Inside a robot's hollow forearm joint, this part keeps a 22 mm torch cable apart from four 6 mm motor leads while the joint turns ±150°, and 300 are needed a year. It turns with the forearm, seated in a recess 80 mm across and 9 mm deep that has a 58 mm opening through its floor and three M4 threads on a 70 mm circle at 105°, 225° and 345°; measured rearward from the recess floor, a steel shaft of 54 mm bore runs from 9 to 155 mm, a fixed ring of 53.5 mm bore ends at 161 mm, and the wire feeder's outlet starts at 177 mm. The leads come from the front, spread between 21° and 69° round the axis, must cross the recess into the space inside the shaft, and need something to be tied to ahead of the recess.

Cable and leads twist differently, so a wall has to part them along the whole joint. The tube is 40 mm outside and 35 mm inside. That leaves 13 mm of freedom for the torch cable and a 7 mm ring for the leads.

Acetal slides on both without grease. The tube is turned from rod and drilled through afterwards, so the solid rod resists the tool while its outside is cut. With a 2.5 mm wall, a 10 N push on the free tail bends it about 0.1 mm.

The flange is 4.5 mm thick. With M4 heads on it, it stays just inside the 9 mm recess, clear of the shaft. An open window in the flange lets the four leads through close to the tube.

A 33 mm nose reaches forward of the flange, long enough for two cable ties. The tail ends at 171 mm, 10 mm past the fixed ring, so the leads are clear of the joint before they meet the torch cable.

The model, in build123d:

```python
"""Guide tube. A window in its flange passes the wrist's leads, which are tied to its nose."""

import math
from build123d import *

LEAD = 0.5  # lead-in chamfer
CLEARANCE = {3: 3.4, 4: 4.5, 5: 5.5, 6: 6.6, 8: 9, 10: 11}
J4_FLANGE_T = 12
ROOT_X = -242
GUIDE = 40
GUIDE_BORE = 35
GUIDE_ENDS = (-296, -92)
GUIDE_FLANGE = 80
GUIDE_FLANGE_T = 4.5
GUIDE_PCD = 70
GUIDE_SEAT = 9
WRIST_LEAD_ANGLE = 45
WRIST_LEAD_PITCH = 16
J4_SHAFT_X = ROOT_X - J4_FLANGE_T
GUIDE_X = J4_SHAFT_X - GUIDE_SEAT


def on_z(z, way=1, x=0, y=0):
    return Plane((x, y, z), x_dir=(1, 0, 0), z_dir=(0, 0, way))


def polar(r, angle):
    return r * math.cos(math.radians(angle)), r * math.sin(math.radians(angle))


def bolt_circle(pcd, count, first=0):
    return [polar(pcd / 2, first + 360 * k / count) for k in range(count)]


def flipped(spots):
    """Spots as they are seen from the other side."""
    return [(u, -v) for u, v in spots]


def outline(corners, r=0):
    """A polygon, its corners rounded by r."""
    area = sum(a[0] * b[1] - a[1] * b[0] for a, b in zip(corners, [*corners[1:], corners[0]]))
    with BuildSketch() as sketch:
        Polygon(*(corners if area > 0 else corners[::-1]), align=None)
        if r:
            fillet(sketch.vertices(), r)
    return sketch.face()


def prism(plane, face, height, taper=0, mode=Mode.ADD):
    extrude(plane * face, amount=height, dir=plane.z_dir, taper=taper, mode=mode)


def spun(plane, corners, mode=Mode.ADD):
    """Revolves corners (r, z) about the plane's normal."""
    section = Face(Wire.make_polygon([plane.from_local_coords((r, 0, z)) for r, z in corners]))
    revolve(section, Axis(plane.origin, plane.z_dir), mode=mode)


FEATURES = []


def feature(kind, plane, **sizes):
    FEATURES.append(dict(kind=kind, plane=plane, **sizes))


def sunk(plane, corners, spots):
    """Takes a round tool's shape, corners (r, z), out at each spot."""
    tool = Solid.revolve(Face(Wire.make_polygon([(r, 0, z) for r, z in corners])), 360, Axis.Z)
    add([plane * Pos(u, v) * tool for u, v in spots], mode=Mode.SUBTRACT)


def point_of(d):
    """Height of a 140 degree drill point."""
    return d / 2 * math.tan(math.radians(20))


def pocketed(plane, area, depth):
    prism(plane.offset(-depth), area, depth, mode=Mode.SUBTRACT)
    feature("pocket", plane, area=area, depth=depth)


def drilled(plane, spots, d, depth):
    sunk(plane, [(0, 0), (d / 2, 0), (d / 2, -depth), (0, -depth - point_of(d))], spots)
    feature("drill", plane, spots=spots, d=d, depth=depth)


def steps_to_corners(steps, start):
    """Corners (r, z) of a row of steps (diameter, z at which it ends)."""
    return [(d / 2, z) for (d, end), begin in zip(steps, [start, *(z for _, z in steps)]) for z in (begin, end)]


def chamfered(corners, lead):
    """The section with a lead-in on each outside corner."""
    out = []
    for before, corner, after in zip([corners[-1], *corners], corners, [*corners[1:], corners[0]]):
        back, on = Vector(before) - Vector(corner), Vector(after) - Vector(corner)
        if corner[0] > 3 and on.cross(back).Z > 0 and min(back.length, on.length) > 1.5 * lead:
            out += [tuple(Vector(corner) + way.normalized() * lead)[:2] for way in (back, on)]
        else:
            out.append(corner)
    return out


def turned(outside, bore=None, start=0, lead=LEAD):
    """A turned body along z; outside and bore are steps (diameter, z at which it ends)."""
    inside = steps_to_corners(bore or [(0, outside[-1][1])], start)
    corners = chamfered(steps_to_corners(outside, start) + inside[::-1], lead)
    spun(Plane.XY, corners)
    feature("turn", Plane.XY, corners=corners, outside=outside, bore=bore, start=start)


GUIDE_SPOTS = bolt_circle(GUIDE_PCD, 3, WRIST_LEAD_ANGLE + 60)

nose, tail = (x - GUIDE_X for x in GUIDE_ENDS)
face, floor, past = on_z(0, -1), GUIDE / 2 + 0.2, GUIDE_FLANGE / 2 + 6
window = outline([(floor, -8), (past, -15), (past, 15), (floor, 8)], 4.2)
with BuildPart() as tube:
    turned([(GUIDE, 0), (GUIDE_FLANGE - 0.2, GUIDE_FLANGE_T), (GUIDE, tail)], [(GUIDE_BORE, tail)], nose, lead=0.9)
    drilled(face, flipped(GUIDE_SPOTS), CLEARANCE[4], GUIDE_FLANGE_T + 0.5)
    for side in (-1, 1):
        pocketed(face, Rot(0, 0, side * WRIST_LEAD_PITCH - WRIST_LEAD_ANGLE) * window, GUIDE_FLANGE_T + 0.3)

result = tube.part
```
